Your part carries 7 kV through the wall of a vacuum pump. Distances are from the port's sealing face, positive outward into air. At the vacuum end a live metal cap of 8.1 mm bore fits over the part for 3 mm, its bottom at -13 mm. From the cap a live contact, 4.5 mm thick, runs up the middle to +26 mm.

An earthed metal sleeve is brazed on from 12.5 to 16.5 mm, bore 9.1 mm, and needs a stop on its vacuum side. Nearer the vacuum, the sleeve widens to 11 mm bore. Beyond it the cable plug slides over a 9 mm outside diameter, within a barrel that ends at 41 mm. Fingers mustn't reach the contact, and we want at least 35 mm of surface path in air between live and earthed metal. It must be vacuum tight and survive 450 °C. 500 a year.

Alumina is tight, insulates hot and can be metallised for brazing. The part is a tube 53.5 mm long, pressed isostatically because it is long and slim, then fired. Only the braze seats are ground, to hold their 0.05 mm gap.

The 5 mm bore clears the contact. The outer end is at 40.5 mm, just inside the barrel, so the contact lies 14.5 mm deep, out of a finger's reach. The path in air is 14.5 mm up the bore, 2 mm over the end and 24 mm back to the sleeve: 40.5 mm.

Outside there are three steps. An 8 mm tail fits the cap. A 10.2 mm collar, from 10 to 12.5 mm, stops the sleeve during brazing and still clears its wider part by 0.4 mm. The 9 mm length takes the sleeve's seat and then the plug.

The model, in OpenSCAD:

```openscad
// Feedthrough insulator. Shrouds the socket, with 40 mm of creepage in air;
// in vacuum the sleeve shades it from sputtered metal.

$fn = 96;

ceramic_d = 9;
ceramic_bore = 5;
ceramic_to = 40.5;
tail_d = 8;
ceramic_from = -13;
collar_d = 10.2;
collar_from = 10;
collar_to = 12.5;
eps = 0.01;

module insulator() {
    difference() {
        rotate_extrude()
            polygon([
                [0, ceramic_from],
                [tail_d / 2, ceramic_from],
                [tail_d / 2, collar_from],
                [collar_d / 2, collar_from],
                [collar_d / 2, collar_to],
                [ceramic_d / 2, collar_to],
                [ceramic_d / 2, ceramic_to],
                [0, ceramic_to]
            ]);
        translate([0, 0, ceramic_from - eps])
            cylinder(d = ceramic_bore, h = ceramic_to - ceramic_from + 2 * eps);
    }
}

insulator();
```
